This part cools a drone's main processor, which gives off 7 W through its 15 × 15 mm top while outside air may be at 55 °C. Its underside lies 1.6 mm above the chip, on a soft pad of 6 W/mK, and rests on two M2 threaded posts level with it, 17.6 mm to each side of the chip's middle. A small blower draws air lengthwise between two walls whose inner faces stand about 14.1 mm from the middle and whose lower edges are 2.2 mm above the underside; a roof rib, 1 mm thick and just behind the edge where the air enters, closes the passage 12.8 mm above the underside. Behind the rib the roof stands about 15 mm above the underside, and 0.2 mm past the end where the air leaves, a sill between the walls rises to 5.9 mm above it. 3,000 are needed a year.

Air passes in one direction only, so the fins can be straight and the whole section constant. That suits an extrusion in 6063, sawn to 28 mm and drilled twice.

Nine fins at 3.3 mm pitch span 27.7 mm and fill the passage between the walls. They rise to 12.5 mm, 0.3 mm under the roof rib, so little air slips over them at the inlet. Behind the rib about 2.5 mm is open above them, and much of the air can rise out of the gaps there: a strip of soft silicone foam, 28 mm wide, 26 mm long and 3 mm thick, must be stuck under the roof to fill that space. Each tapers from 1.3 to 1.0 mm, which leaves gaps of 2.0 to 2.3 mm.

The fins offer 9 × 2 × 10.5 × 28 = 5,300 mm². At an assumed 50 W/m²K, 7 W warms them by 26 K; the pad adds 7 × 0.0016 / (6 × 0.000225) = 8 K. At an assumed 0.7 l/s the air itself, which takes up 1.08 J per litre and kelvin, warms by 7 / (1.08 × 0.7) = 9 K on its way, or 5 K on average. With the foam in place, the chip's top then stands about 26 + 8 + 5 = 39 K above the incoming air, to be tested with the blower.

The 2 mm base is 42 mm wide, so it passes under the walls and carries its two screws outside the air stream.

CAD program (build123d, mm):

```python
"""Heat sink."""

from build123d import *

def pairs(*spots):
    """Each spot on the left and on the right."""
    return [(x, side * y, *rest) for x, y, *rest in spots for side in SIDES]


LEFT, RIGHT = -1, 1
SIDES = (LEFT, RIGHT)
CHIP_X = 7
SINK, SINK_FINS, FIN_PITCH, FIN_T, SINK_SCREWS = (28, 42, 2, 12.5), 9, 3.3, 1.1, pairs((CHIP_X, 17.6))
FRONT = Plane.YZ  # sketches in y and z; the normal is +x


def finished(builder):
    """The builder's one solid."""
    (solid,) = builder.part.solids()
    return solid


def sink_section():
    _, wide, base, high = SINK
    fins = [corner for y in (FIN_PITCH * ((SINK_FINS - 1) / 2 - k) for k in range(SINK_FINS))
            for corner in ((y + FIN_T / 2 + 0.1, base), (y + FIN_T / 2 - 0.05, high), (y - FIN_T / 2 + 0.05, high), (y - FIN_T / 2 - 0.1, base))]
    return [(-wide / 2, 0), (wide / 2, 0), (wide / 2, base), *fins, (-wide / 2, base)]


with BuildPart() as sink:
    with BuildSketch(FRONT):
        Polygon(*sink_section(), align=None)
    extrude(amount=SINK[0] / 2, both=True)
    with Locations(*[(x - CHIP_X, y) for x, y in SINK_SCREWS]):
        Hole(1.1)

result = finished(sink)
```
